Leads run inside a drone's folding arm and cross a hinge that swings 85°. On each side of the hinge, something must hold them in place in the tube, so that only the slack between the two points moves. The tube's bore is 74 mm.

Measured from the tube's axis, four power leads of 4.5 mm lie in a square, 2.6 mm off the axis each way. Up to six thin leads of 3 mm lie in a row 21 mm above it, at 7, 11.5 and 16 mm to either side. The loom arrives finished, with its plugs on, and is drawn into the tube together with this part. There is vibration, and some damp. The yearly number is 384.

Since the plugs are already on, the leads can't be threaded through holes. The grip has to open and go round them, which calls for rubber. A flat disc of 5 mm sheet can be cut with all its openings in one stroke of a steel-rule die, a cheap tool that suits 384 a year.

The disc is 75.2 mm across, 1.2 mm more than the bore, so it holds itself by friction and still slides in with the loom. A square eye of 8.4 mm draws the four power leads together from 9.7 mm over all to 9 mm, where they touch, and squeezes them by the other 0.6 mm. A slot 35 mm long and 2.4 mm high pinches the row of 3 mm leads.

These sizes allow for the die and the tube. A steel-rule die cuts 5 mm rubber to about ±0.4 mm, so the slot may come out 2.8 mm high and the eye 8.8 mm wide, each still 0.2 mm too small for its leads. The bore of a drawn tube can also be some 0.3 mm over size, and together the two leave 0.5 mm of the disc's 1.2 mm. A slot of 2.9 mm could come out 0.3 mm too high, an eye of 9.6 mm could be 1 mm too wide for leads that touch, and a disc of 74.6 mm could be 0.1 mm smaller than its bore.

One slit runs from the eye up through the slot to the rim, so a single cut opens both. It is 2.5 mm wide, narrower than any lead, so none slips out by itself.

The model, in CadQuery:

```python
"""Cable grip. Its eye takes the four power leads, and its slot the thin ones; the slit lets it round the finished loom."""

import cadquery as cq

GRIP_T = 5
GRIP_D = 75.2
GRIP_EYE = (8.4, 2.2)
GRIP_SLOT = (35, 2.4)
GRIP_SLIT = 2.5
SIGNAL_UP = 21

eye = (
    cq.Workplane("XY")
    .rect(GRIP_EYE[0], GRIP_EYE[0])
    .extrude(GRIP_T)
    .edges("|Z")
    .fillet(GRIP_EYE[1])
)
slot = cq.Workplane("XY").center(0, SIGNAL_UP).slot2D(*GRIP_SLOT).extrude(GRIP_T)
slit = cq.Workplane("XY").box(GRIP_SLIT, GRIP_D, GRIP_T, centered=(True, False, False))

grip = (
    cq.Workplane("XY")
    .circle(GRIP_D / 2)
    .extrude(GRIP_T)
    .cut(eye)
    .cut(slot)
    .cut(slit)
)

result = grip
```
